An operator leads a robot arm to the fruit by hand, gripping it near the tool, with a thumb on a round keypad that faces back along the arm. Design the grip. Datum: z runs along the tool axis toward the gripper; angles count from the grip.

It sits on a flange 63 mm across, from a shoulder at z = 16, 88 mm wide, to the tool plate at z = 60. The flange has M3 threads at z = 30, at 120° and 240°, and a 6 mm hole for the keypad's lead at z = 27, 0°. At z = 31, 170°, sits a cable socket, whose box spanner needs a way in 19 mm across. Behind the shoulder lies a link of radius 44 that doesn't turn with the grip.

The keypad is 46 mm across; its body behind is 41.6 mm across and 7 mm deep, with an M3 thread in its side, 3.5 mm from the rim.

Expect a 100 N pull in any direction, and damp hands. Ten a year.

Ten a year don't justify a mould, and the hollow knob with its cross holes would be awkward to mill. Printed in PA12 powder and painted, the grip is one piece.

A collar with a 63.4 mm bore slides over the flange and rests on the shoulder. Two M3 screws hold it, their heads sunk to a radius of 37 mm. It ends at z = 48, 12 mm short of the tool plate.

The knob is 56 mm across and 76 mm long, a size to close a hand on. Its axis lies 97 mm out, so its inner side passes the fixed link with 25 mm to spare, which is what a finger needs (ISO 13854). With the axis at 76 mm only 4 mm would be left, and when the wrist turns, the link could draw the tips of the fingers that close round the knob into the narrowing gap. The wall is 7 mm. In its rear end a recess 46.4 mm across and 4 mm deep takes the keypad, held by one screw from the side.

The neck between tapers from about 50 x 24 mm at the collar to 40 x 22 mm at the knob. A 100 N pull at the knob's rear end makes about 3.5 MPa there, little for PA12. An 8 mm channel through it carries the lead, and a 19 mm hole opposite admits the spanner.

The model, in build123d:

```python
"""Wrist handle."""

import math
from functools import cache
from build123d import *

CLEAR = {2.5: 2.9, 3: 3.4, 4: 4.5, 5: 5.5, 6: 6.6, 8: 9, 10: 11}
BUTTON_HEAD = {3: 5.7, 4: 7.6, 5: 9.5, 6: 10.5}  # ISO 7380
FLANGE_D = 63
COLLAR_D, COLLAR_Z, HANDLE_Z = 88, 16, 48
HANDLE_ANGLE, KNOB_R, KNOB_D, KNOB_BACK, KNOB_FRONT, KEYPAD_D = 100, 97, 56, -36, 40, 46  # KNOB_R leaves a finger 25 beside the fixed link, whose radius is 44
KEYPAD_SCREW_Z = KNOB_BACK + 7.5
TOOL_SOCKET_ANGLE = 270
TOOL_SOCKET_Z = 31
TOOL_SOCKET_ROOM = 19


def polar(r, angle, z=0):
    return (r * math.cos(math.radians(angle)), r * math.sin(math.radians(angle)), z)


def facing(at, way):
    """A place whose Z points along way."""
    return Plane(origin=tuple(at), z_dir=tuple(way)).location


def turned(section, axis=Axis.Z):
    """The solid of a half section [(radius, height), ...] about Z."""
    with BuildPart() as part:
        with BuildSketch(Plane.XZ):
            Polygon(*section, align=None)
        revolve(axis=axis)
    return part.part.solid()


def ring(d_in, d_out, z0, z1):
    return turned([(d_in / 2, z0), (d_out / 2, z0), (d_out / 2, z1), (d_in / 2, z1)])


HANDLE_SCREW_Z, HANDLE_LEAD_Z = 30, 27


def knob(wall):
    r, front = KNOB_D / 2 - wall, KNOB_FRONT - wall
    with BuildPart() as part:
        with BuildSketch(Plane.XZ):
            with BuildLine():
                Polyline((0, front), (0, KNOB_BACK), (r, KNOB_BACK), (r, KNOB_BACK + 12))
                Bezier((r, KNOB_BACK + 12), (r, KNOB_BACK + 40), (r - 4, front), (r - 12, front), (0, front))
            make_face()
        revolve()
    return Pos(KNOB_R, 0, 0) * part.part.solid()


@cache
def make_handle():
    """The collar round the tool flange, and the knob that carries the keypad; the knob lies toward +X."""
    with BuildPart() as handle:
        with BuildSketch(Plane.XZ):
            with BuildLine():
                Polyline((FLANGE_D / 2 + 3, HANDLE_Z), (0, HANDLE_Z), (0, COLLAR_Z), (COLLAR_D / 2, COLLAR_Z))
                Bezier((COLLAR_D / 2, COLLAR_Z), (COLLAR_D / 2, HANDLE_Z - 6), (FLANGE_D / 2 + 3, HANDLE_Z))
            make_face()
        revolve()
        for x, width, z0, z1 in ((20, 68, 17, 45), (46, 50, 17, 41), (KNOB_R, 36, 15, 36)):
            with BuildSketch(Plane.YZ.offset(x)):
                with Locations((0, (z0 + z1) / 2)):
                    Ellipse(width / 2, (z1 - z0) / 2)
        loft()
        add(knob(0))
        add(knob(KNOB_D / 2 - KEYPAD_D / 2 + 2), mode=Mode.SUBTRACT)
        add(Pos(KNOB_R, 0, 0) * ring(0, KEYPAD_D + 0.4, KNOB_BACK, KNOB_BACK + 4), mode=Mode.SUBTRACT)
        Cylinder(FLANGE_D / 2 + 0.2, 2 * HANDLE_Z + 2, mode=Mode.SUBTRACT)
        add(facing((0, 0, HANDLE_LEAD_Z), (1, 0, 0)) * ring(0, 8, 0, KNOB_R - 4), mode=Mode.SUBTRACT)
        add(facing((0, 0, TOOL_SOCKET_Z), polar(1, TOOL_SOCKET_ANGLE - HANDLE_ANGLE)) * ring(0, TOOL_SOCKET_ROOM, 0, COLLAR_D), mode=Mode.SUBTRACT)
        add(facing((KNOB_R, 0, KEYPAD_SCREW_Z), (0, -1, 0)) * ring(0, CLEAR[3], 0, KNOB_D / 2 + 1), mode=Mode.SUBTRACT)
        add(facing((KNOB_R, 0, KEYPAD_SCREW_Z), (0, -1, 0)) * ring(0, BUTTON_HEAD[3] + 0.8, KNOB_D / 2 - 1, KNOB_D / 2 + 1), mode=Mode.SUBTRACT)
        for angle in (120, 240):
            add(facing((0, 0, HANDLE_SCREW_Z), polar(1, angle)) * turned([(0, 0), (1.7, 0), (1.7, 37), (3, 37), (3, 50), (0, 50)]), mode=Mode.SUBTRACT)
    return handle.part


result = make_handle()
```
